- Carries the idler pulley of a belt drive and slides to set tension and tracking, 3 mm each way.
- Datum: the pulley's axis at mid travel.
- It slides in a room 38 wide, whose floor is 25 below the axis and meets the walls in 0.4 radii. Above 14.8 over the axis the room is taken.
- Pulley: flanges 44 in diameter, 25.2 over all. The belt leaves forward, above and below.
- Axle: put in from one side, with a 13 mm seat and a head 16 x 1.5. On the other side a 13 mm ring fills the hole round its tip. Both are pressed in and mustn't stand out.
- Behind, a fixed plate lies 41.5 from the axis. Through it come two M5 draw screws at ±9 and a locking screw in the middle, all at axis height.
- Free room: 19 in front, 38 behind.
- Belt pull up to 624 N forward. 200 a year.

The belt leaves forward at top and bottom, so the piece is a fork open to the front: two cheeks joined by a bridge behind the pulley. It is milled from 6061 bar.

At 37.6 mm wide it has 0.2 mm play a side in its room, enough to slide and to be skewed slightly for tracking. With sharp lower edges it would foul the 0.4 mm radii beside the floor, ride 0.05 mm high and lose that play. So its underside has a 0.5 mm chamfer all round, which clears the radii even when the fork touches a wall. The 27 mm gap leaves 0.9 mm beside the pulley, and the bridge starts 4 mm behind the flanges.

That leaves cheeks of 5.3 mm. One is sunk 1.8 mm for the axle's head; its remaining 3.5 mm takes 312 N over 13 mm, about 7 MPa. Both holes are reamed in line to 12.97, a light press for axle and ring, with 0.3 mm lead-ins.

The bridge is 11 mm thick and tapped M5 right through for the draw screws. They pull at axis height, so the fork isn't tipped off its floor. The locking screw simply presses on the bridge's back.

The part in build123d (millimetres):

```python
"""Tension seat. A fork about the idler's axis, which slides on the idler block's floor. The axis lies along y at x = 0, z = 31; z = 0 is the block's underside, and forward is -x."""

import math
from dataclasses import dataclass
from build123d import *

LEAD_IN = 0.3
ROOM_W = 38
ROOM_Z = 6
AXIS_Z = 31
FORK_GAP, FORK_H, FORK_NOSE, FORK_BRIDGE, FORK_BACK = 27, 37, 12, 26, 37
FORK_W = ROOM_W - 0.4
FORK_EDGE = 0.5  # chamfer round the underside, which clears the 0.4 radii beside the room's floor
DRAW_Y = 9  # two draw screws set tracking and 220 N a strand within 3 mm each way; a set screw between them locks the seat
AXLE_SEAT_D = 13
AXLE_HEAD_D = 16
AXLE_HEAD_T = 1.5
AXLE_SUNK = 0.3
AXLE_END = FORK_W / 2 - AXLE_SUNK
THREAD_PITCH = {3: 0.5, 4: 0.7, 5: 0.8}
DRILL_POINT = 140


@dataclass
class Holes:
    """Like holes: their mouths, the way they go in, and their sizes."""

    at: list
    way: tuple
    d: float
    depth: float
    through: bool = False
    thread: float = 0  # length of thread; d is then its size
    reamed: float = 0  # length reamed to d
    counterbore: tuple = ()  # diameter, depth
    countersink: float = 0

    @property
    def drill(self):
        return round(self.d - THREAD_PITCH[self.d] if self.thread else self.d - 0.2 if self.reamed else self.d, 1)


Y = (0, 1, 0)
Z = (0, 0, 1)
NX = (-1, 0, 0)
NY = (0, -1, 0)
SIDES = (-1, 1)
FORK_AXLE = Holes([(0, FORK_W / 2, AXIS_Z)], NY, AXLE_SEAT_D - 0.03, FORK_W, through=True, reamed=FORK_W, counterbore=(AXLE_HEAD_D + 0.5, AXLE_HEAD_T + AXLE_SUNK))
FORK_MOUTHS = [(0, y, AXIS_Z) for y in (AXLE_END - AXLE_HEAD_T, -FORK_W / 2)]
FORK_DRAW = Holes([(FORK_BACK, s * DRAW_Y, AXIS_Z) for s in SIDES], NX, 5, FORK_BACK - FORK_BRIDGE + 1, through=True, thread=FORK_BACK - FORK_BRIDGE + 1)


def drill(*groups):
    """Cuts holes in the piece being built."""
    for h in groups:
        sunk = h.counterbore[1] if h.counterbore else 0
        with Locations(*[Plane(at, z_dir=h.way).location for at in h.at]):
            if h.counterbore:
                rod(*h.counterbore, mode=Mode.SUBTRACT)
            if h.d:
                rod(h.drill, h.depth, mode=Mode.SUBTRACT)
            if h.thread or h.reamed:
                rod(h.d, h.thread or h.reamed, mode=Mode.SUBTRACT)
            if h.countersink:
                with Locations((0, 0, sunk)):
                    Cone(h.countersink / 2, h.d / 2, (h.countersink - h.d) / 2, align=STANDING, mode=Mode.SUBTRACT)
            if h.d and not h.through:
                with Locations((0, 0, h.depth)):
                    Cone(h.drill / 2, 0, h.drill / 2 / math.tan(math.radians(DRILL_POINT / 2)), align=STANDING, mode=Mode.SUBTRACT)


STANDING = (Align.CENTER, Align.CENTER, Align.MIN)


def rod(d, length, z=0, mode=Mode.ADD):
    """A cylinder that stands on height z."""
    with Locations((0, 0, z)):
        Cylinder(d / 2, length, align=STANDING, mode=mode)


def outline(points, radius=0, mirrored=False):
    """A sketch through corner points; mirrored: they are its right half."""
    points = [*points, *[(-u, v) for u, v in reversed(points)]] if mirrored else points
    with BuildSketch() as sketch:
        with BuildLine():
            Polyline(*points, close=True)
        make_face()
        if radius:
            fillet(sketch.vertices(), radius)
    return sketch.sketch


y, r = FORK_W / 2, FORK_AXLE.d / 2
with BuildPart() as seat:
    with BuildSketch(Plane.XY.offset(ROOM_Z)):
        add(outline([(-FORK_NOSE, -y), (FORK_BACK, -y), (FORK_BACK, y), (-FORK_NOSE, y)], 2))
        RectangleRounded(2 * FORK_BRIDGE, FORK_GAP, 6, mode=Mode.SUBTRACT)
    extrude(amount=FORK_H, dir=Z)
    chamfer(seat.faces().sort_by(Axis.Z)[0].edges(), FORK_EDGE)
    drill(FORK_AXLE, FORK_DRAW)
    with Locations(*[Plane(mouth, z_dir=way).location for mouth, way in zip(FORK_MOUTHS, (NY, Y))]):
        Cone(r + LEAD_IN, r, LEAD_IN, align=STANDING, mode=Mode.SUBTRACT)

result = seat.part
```
